Three identical toothed plates, stacked on a 7.5 mm long seat, form the pinion of a hand winch. The seat is 14.2 mm round with five equal flats 6.1 mm from its axis. They drive a 40-tooth gear of module 2.75, 20° pressure angle and no profile shift, 115 mm over its tips and 4 mm thick, at 69.4 mm between centres and a ratio of 4 to 1. A 5 mm thick pawl also catches on the teeth and holds the load. The tooth force reaches 1.7 kN at overload. Grease is the only care they get, outdoors. With three in each winch, 150,000 are needed a year.

At 150,000 a year, blanking 2.5 mm plates is cheaper than cutting teeth on a solid pinion. Three fill the seat. The material is 16MnCr5 with a 0.4 mm case, as both gear and pawl wear the same teeth; the plates are then zinc plated and baked.

The ratio calls for ten teeth. Unshifted they would be badly undercut, so the profile is shifted outward by 0.3 module, which thickens the roots. The tips are 34.4 mm across and clear the gear's roots by about 1 mm. Roots are rounded to 0.8 mm, for the punch and for strength. The teeth are thinned by 0.25 mm for backlash, so blanked edges and a coat of zinc do not bind.

The hole has 0.05 mm of play on the seat, and 4 mm of metal remains between it and the tooth roots. Five flats match ten teeth: a plate fits in any of five positions and its teeth still line up.

CAD program (CadQuery, mm):

```python
"""Pinion plate."""

from math import acos, cos, degrees, pi, radians, sin, tan
import cadquery as cq

MODULE, PRESSURE, BACKLASH, ROOT_R = 2.75, 20, 0.25, 0.8
PINION_TEETH, PINION_SHIFT, PINION_D = 10, 0.3, 34.4
PLATE_T = 2.5
SEAT_D = 14.2
SEAT_FLAT_R = 6.1
SEAT_PLAY = 0.05


def polar(r, angle, about=(0, 0)):
    return about[0] + r * cos(radians(angle)), about[1] + r * sin(radians(angle))


def seat_flats(play=0):
    sides = PINION_TEETH // 2
    corner_r = (SEAT_FLAT_R + play / 2) / cos(pi / sides)
    return cq.Workplane("XY").polyline([polar(corner_r, k * 360 / sides) for k in range(sides)]).close()


def gear_outline(teeth, shift, tip_d):
    """Involute teeth with round roots; one tooth points along x."""
    pitch_r, alpha = MODULE * teeth / 2, radians(PRESSURE)
    base_r, root_r = pitch_r * cos(alpha), pitch_r - (1.25 - shift) * MODULE
    half = (MODULE * (pi / 2 + 2 * shift * tan(alpha)) - BACKLASH) / (2 * pitch_r) + tan(alpha) - alpha
    radii = [base_r + (tip_d / 2 - base_r) * (k / 5) ** 1.5 for k in range(6)]
    flank = [(r, degrees(half - tan(acos(base_r / r)) + acos(base_r / r))) for r in radii]
    gap = 180 / teeth - degrees(half)
    # distance from a root corner to the ends of its rounding
    trim = ROOT_R * tan(radians(90 - gap) / 2)

    gear = cq.Workplane("XY").moveTo(*polar(base_r, -degrees(half)))
    for k in range(teeth):
        at = k * 360 / teeth
        rise = [polar(r, at - a) for r, a in flank]
        fall = [polar(r, at + a) for r, a in reversed(flank)]
        middle = at + 180 / teeth
        corners = polar(root_r, middle - gap), polar(root_r, middle + gap)
        gear = (
            gear.spline(rise[1:], includeCurrent=True)
            .threePointArc(polar(tip_d / 2, at), fall[0])
            .spline(fall[1:], includeCurrent=True)
            .lineTo(*polar(root_r + trim, middle - gap))
            .tangentArcPoint(polar(trim, middle + 90, corners[0]), relative=False)
            .lineTo(*polar(trim, middle - 90, corners[1]))
            .tangentArcPoint(polar(root_r + trim, middle + gap), relative=False)
            .lineTo(*polar(base_r, middle + gap))
        )
    return gear.close()


hole = (
    cq.Workplane("XY")
    .circle((SEAT_D + SEAT_PLAY) / 2)
    .extrude(PLATE_T)
    .intersect(seat_flats(SEAT_PLAY).extrude(PLATE_T))
)
plate = gear_outline(PINION_TEETH, PINION_SHIFT, PINION_D).extrude(PLATE_T).cut(hole)

result = plate
```
